We need a mount for the stepper that raises a robot's coupling. The motor has a NEMA 23 face: a 38.1 mm pilot and M4 threads on a 47.14 mm square. It is 56.4 mm square and 45 mm long, and stands face up with its lead screw vertical. Below is a 3 mm floor pan with 5.5 mm holes at ±56 mm across and ±20 mm along from the screw's axis, for M5 screws from below. Its plug leaves forward, along the robot.

The screw pushes or pulls with up to 600 N. Its nut is fixed in a guided carriage above, which decides where the screw must stand, so the mount has to give way sideways until it is tightened. A belt crosses 57 mm above the pan. One per robot, 50 robots a year, indoors.

Hanging the motor by its face under a bridge leaves the screw free above and the pan whole below. The bridge is a hat section in 3 mm mild steel, laser-cut, bent and zinc plated. Inside it is 47 mm high, so the 45 mm motor clears the pan by 2 mm, and the top stays 7 mm under the belt. It is 76 mm wide inside and open at both ends, where the plug comes out.

A 38.4 mm hole locates the pilot. The feet carry clinched M5 nuts, and the pan's 5.5 mm holes leave 0.25 mm of play all round, so the nut can centre the motor before the screws are tightened.

At 600 N each leg takes 300 N, 16 mm from the motor screws. Beside the pilot hole only 23.6 mm of sheet is left, which would see about 135 MPa even without the motor's own face to stiffen it.

The model, in CadQuery:

```python
"""Lift bracket. The origin lies on the ground under the screw's axis, 33 below the pan's top (FLOOR); +y is ahead."""

import cadquery as cq

CLEAR = {3: 3.4, 4: 4.5, 5: 5.5, 6: 6.6, 8: 9}  # ISO 273 clearance holes
BEND_R = {2: 2, 3: 4}  # inside bend radius by sheet thickness
SHEET = 3
CLINCH_HOLE = 6.4
PAN_Z = 30
FLOOR = PAN_Z + SHEET
MOTOR_Z = 80
MOTOR_HOLES = 47.14
MOTOR_PILOT = 38.1
MOTOR_FEET = (112, 40)
HALF = 38  # half the inside width


def symmetric(half):
    """A whole outline from its right half."""
    return [*half, *[(-x, y) for x, y in reversed(half)]]


def hat(half, end, under, t=SHEET):
    """The sharp-cornered outline of a hat section on the pan, by its inside sizes."""
    return symmetric([
        (half, under),
        (half, FLOOR),
        (end, FLOOR),
        (end, FLOOR + t),
        (half + t, FLOOR + t),
        (half + t, under + t),
    ])


def along(*corners):
    """Picks the edges that run through the given corners (x, z), left and right."""
    return lambda e: any(
        abs(abs(e.Center().x) - x) < 0.01 and abs(e.Center().z - z) < 0.01 for x, z in corners
    )


bracket = (
    cq.Workplane("XZ")
    .polyline(hat(HALF, MOTOR_FEET[0] / 2 + 9, MOTOR_Z))
    .close()
    .extrude(31, both=True)
)

# bends: inside, then outside
bracket = (
    bracket.edges("|Y")
    .filter(along((HALF, MOTOR_Z), (HALF + SHEET, FLOOR + SHEET)))
    .fillet(BEND_R[SHEET])
)
bracket = (
    bracket.edges("|Y")
    .filter(along((HALF + SHEET, MOTOR_Z + SHEET), (HALF, FLOOR)))
    .fillet(BEND_R[SHEET] + SHEET)
)

# NEMA 23
bracket = bracket.faces(">Z").workplane(origin=(0, 0, 0)).hole(MOTOR_PILOT + 0.3)
bracket = (
    bracket.faces(">Z")
    .workplane(origin=(0, 0, 0))
    .rarray(MOTOR_HOLES, MOTOR_HOLES, 2, 2)
    .hole(CLEAR[4])
)

# clinch holes in the feet
bracket = (
    bracket.faces(">Z")
    .workplane(origin=(0, 0, 0))
    .rarray(*MOTOR_FEET, 2, 2)
    .hole(CLINCH_HOLE)
)

result = bracket
```
